On a small foosball table each player keeps score with a pointer pushed along a rail, one step a goal, from 0 to 10. Design the rail.

Heights are above the board that it stands over; lengths are from its middle.

- Two mounts hold its ends. Their facing sides are 136 mm apart. Each has a socket 11.3 mm wide, 3.3 mm high and 12.6 mm deep, centred 4.5 mm up.
- The pointer is 16 mm long and wraps round the rail, with a channel 11.6 mm wide. Its window is 8 mm long.
- A spring tongue in the pointer presses up from below with a round nose of 2 mm radius. Unloaded, the nose stands 2.5 mm under the channel's roof.
- The pointer must click at each score and stay there when the table is knocked. The mounts stop it at both ends.
- 40,000 a year, indoors.

Between the mounts the 16 mm pointer has 120 mm of travel, so ten steps are 12 mm each. The window is 8 mm long and shows only one mark at a time.

The rail is 11 x 3 mm, which leaves 0.3 mm in the sockets. At 160 mm long, 12 mm of it sits in each mount. Its 3 mm thickness bends the tongue by 0.5 mm between scores. At each score a notch across the underside, 0.2 mm deep with the nose's own 2 mm radius, lets it relax to 0.3 mm. The tongue therefore clicks in but still presses, and the pointer does not rattle.

On top, over each notch, a tick 7 mm long and 0.4 mm deep marks the score.

I mould it in ABS, which is stiff and keeps its size. Ticks face up and notches face down, so a two-plate mould parted along the underside forms both.

CAD program (CadQuery, mm):

```python
"""Score rail. A tick on top and a notch underneath for each score from 0 to 10; the origin is on the board below, under the rail's middle."""

import cadquery as cq

SCORE_STEP = 12
SCORE_STEPS = 10
RAIL_W, RAIL_T, RAIL_Z = 11, 3, 3
SCORE_W = 15
POINTER_L = 16
SCORE_TRAVEL = SCORE_STEP * SCORE_STEPS
RAIL_IN_MOUNT = 12
RAIL_L = SCORE_TRAVEL + POINTER_L + 2 * RAIL_IN_MOUNT
CLICK = 0.2
CLICK_R = 2

marks = [k * SCORE_STEP - SCORE_TRAVEL / 2 for k in range(SCORE_STEPS + 1)]

ticks = (
    cq.Workplane("XY", origin=(0, 0, RAIL_Z + RAIL_T))
    .pushPoints([(0, y) for y in marks])
    .box(7, 1.2, 0.8)
)
notches = (
    cq.Workplane("YZ")
    .pushPoints([(y, RAIL_Z + CLICK - CLICK_R) for y in marks])
    .circle(CLICK_R)
    .extrude(SCORE_W / 2, both=True)
)
rail = (
    cq.Workplane("XY", origin=(0, 0, RAIL_Z))
    .placeSketch(cq.Sketch().rect(RAIL_W, RAIL_L).vertices().fillet(1.5))
    .extrude(RAIL_T, taper=1)
    .cut(ticks)
    .cut(notches)
)

result = rail
```
